- Closes the lower of two stacked compartments, and slides up 265 mm behind an outer door to open.
- Datum: the sill's top for heights, the compartment's mouth plane for depth.
- The mouth is 292 mm wide and reaches 262 mm up. The outer door's lower edge is at 270 mm; its inside is 23 mm ahead of the mouth in the middle and follows a crown of about 2 m radius.
- Side jambs, their faces 23.5 mm behind the mouth plane, begin 193 mm from the middle, but 178 mm in the lowest 50 mm. Steel arms of the outer door pass the edges from 16 mm behind the mouth plane.
- Two steel carriers, faces 3 mm behind the mouth plane, each with three 3.5 x 13 mm thread-forming screws 154.5 mm from the middle at 35, 125 and 215 mm.
- Driven with up to 40 N on one side. A 1.5 mm smooth sheet will be glued to its back.
- Guests see and touch it. 3,000 a year.

Everything happens in a thin space: the outer door passes 23 mm ahead of the mouth. I put the door's face at 19 mm, which leaves a 4 mm gap, too small for a finger, and give it the same crown so that the gap stays even. Its lips and ribs end 8.5 mm behind the face, which leaves 9 mm to the mouth in the middle once the sheet is on.

The skin is 3 mm ABS, from 2 to 295 mm up, so it overlaps the outer door by 25 mm when both are shut. Both sides wrap round the corners to about 373 mm overall. That stiffens the panel, hides its edges and leaves a 6 mm slot beside each jamb, seen from the front, above the lowest 50 mm; they stop 2.5 mm short of the passing arms.

A level rib runs across the back of the skin between each pair of screw bosses and stiffens it against a push from the front. The one-sided drive force acts along the skin, which carries it across: even if the far side jams, 40 N x 309 mm bends its 3 x 293 mm section with only 0.3 MPa. Lips, ribs and bosses all face backward, so the mould opens straight. The upper and lower outer edges are rounded to 3 mm for hands. The two upright ends have a radius of 1 mm, because the skin meets its end at about 70 degrees, and fingers would find that sharp corner beside the jambs. A radius of 3 mm doesn't fit there: it would take 4.7 mm of an end face that is 3.2 mm wide. The mould parts along the widest line of the small radius, 1 mm ahead of the end.

The part in CadQuery (millimetres):

```python
"""Lower door. It faces -y; the sill's top is at z = 265, and the compartment's mouth plane at y = -206.

The skin that insets are measured from is the outer door's face.
"""

import math
import cadquery as cq

SIDES = (1, -1)
PILOT = 2.8  # cored holes for thread-forming screws
BOSS_D = 6.8
HALF_W = 210
HALF_D = 245
CORNER_R = 62
CROWN_R = 2000  # of front and back
CORNER_X = HALF_W - CORNER_R
WALL = 3
COVE = WALL / 2  # radius of a moulding's inside corners
EDGE_ROUND = 3  # of doors and jambs
END_ROUND = 1  # of the upright ends, which fingers reach beside the jambs
DEEP_DRAFT = 0.6  # degrees, on long faces
CAP_Z = 906
LOWER_DOOR_Z = (267, 560)  # lower and upper edge
RECESS = 20  # of the lower door behind the upper one
LOWER_DOOR_Y = 192.5  # where it ends
LOWER_LIP = 8.5
DOOR_RIB_Y = 194  # the ribs end 4 mm ahead of this, clear of the outer door's arms
LOWER_BOSSES = (300, 390, 480)  # z
LOWER_BOSS_X = 154.5
LOWER_BOSS_Y = -203


def tan(degrees):
    return math.tan(math.radians(degrees))


def nose(inset, z, height):
    """The front half of the plan, so far inside the skin, extruded from z."""
    r, turn = CORNER_R - inset, math.asin(CORNER_X / (CROWN_R - CORNER_R))
    centre_y = CROWN_R - HALF_D - (CROWN_R - CORNER_R) * math.cos(turn)
    crown_x, crown_y = CORNER_X + r * math.sin(turn), centre_y - r * math.cos(turn)
    half = (math.pi / 2 - turn) / 2
    mid_x, mid_y = CORNER_X + r * math.cos(half), centre_y - r * math.sin(half)
    side_x = CORNER_X + r
    return (
        cq.Workplane("XY", origin=(0, 0, z))
        .moveTo(-side_x, 0)
        .lineTo(side_x, 0)
        .lineTo(side_x, centre_y)
        .threePointArc((mid_x, mid_y), (crown_x, crown_y))
        .threePointArc((0, inset - HALF_D), (-crown_x, crown_y))
        .threePointArc((-mid_x, mid_y), (-side_x, centre_y))
        .close()
        .extrude(height)
    )


def wrap(inset, z0, z1, edge, draft=DEEP_DRAFT):
    """All that lies so far inside the skin between two heights, round both corners to y = -edge."""
    reach = HALF_D + 5 - edge
    close = reach * tan(draft)
    side = (
        cq.Workplane("YZ")
        .polyline([(-edge, z0), (-edge, z1), (-edge - reach, z1 - close), (-edge - reach, z0 + close)])
        .close()
        .extrude(HALF_W + 5, both=True)
    )
    return nose(inset, z0 - 5, z1 - z0 + 10).intersect(side)


def rib(inset, z, edge, lip):
    """A level rib behind a wrapped panel."""
    return wrap(inset + WALL / 2, z - 0.5, z + 0.5, edge + 4, -DEEP_DRAFT).cut(nose(inset + lip, 0, CAP_Z))


def door_room(inset, heights, edge, wall):
    """What lies so far under a door's skin."""
    return (
        wrap(inset + wall, heights[0] + wall, heights[1] - wall, edge)
        .edges("not %LINE")
        .fillet(COVE if wall else EDGE_ROUND)
    )


def boss_cone(x, z, r0, r1, length):
    """A cone that rises toward -y from a boss's seat."""
    return cq.Workplane(
        obj=cq.Solid.makeCone(r0, r1, length, cq.Vector(x, LOWER_BOSS_Y, z), cq.Vector(0, -1, 0))
    )


inset = RECESS
heights = LOWER_DOOR_Z
edge = LOWER_DOOR_Y
lip = LOWER_LIP

part = (
    door_room(inset, heights, edge, 0)
    .faces(">Y")
    .edges()
    .fillet(END_ROUND)
    .cut(door_room(inset, heights, edge, WALL))
    .cut(nose(inset + lip, 0, CAP_Z))
)
for z in LOWER_BOSSES:
    part = part.union(rib(inset, z, DOOR_RIB_Y, lip))

# Cored screw bosses: they rise into the wall, and are cored down to it.
reach = 45
flare = reach * tan(DEEP_DRAFT)
mouth = PILOT / 2 + 0.05
post_room = wrap(inset + WALL / 2, *heights, edge)
pin_room = wrap(inset + WALL, *heights, edge)
for x, z in [(s * LOWER_BOSS_X, z) for z in LOWER_BOSSES for s in SIDES]:
    post = boss_cone(x, z, BOSS_D / 2, BOSS_D / 2 + flare, reach).intersect(post_room)
    pin = boss_cone(x, z, mouth, mouth - flare, reach).intersect(pin_room)
    part = part.union(post).cut(pin)

result = part
```
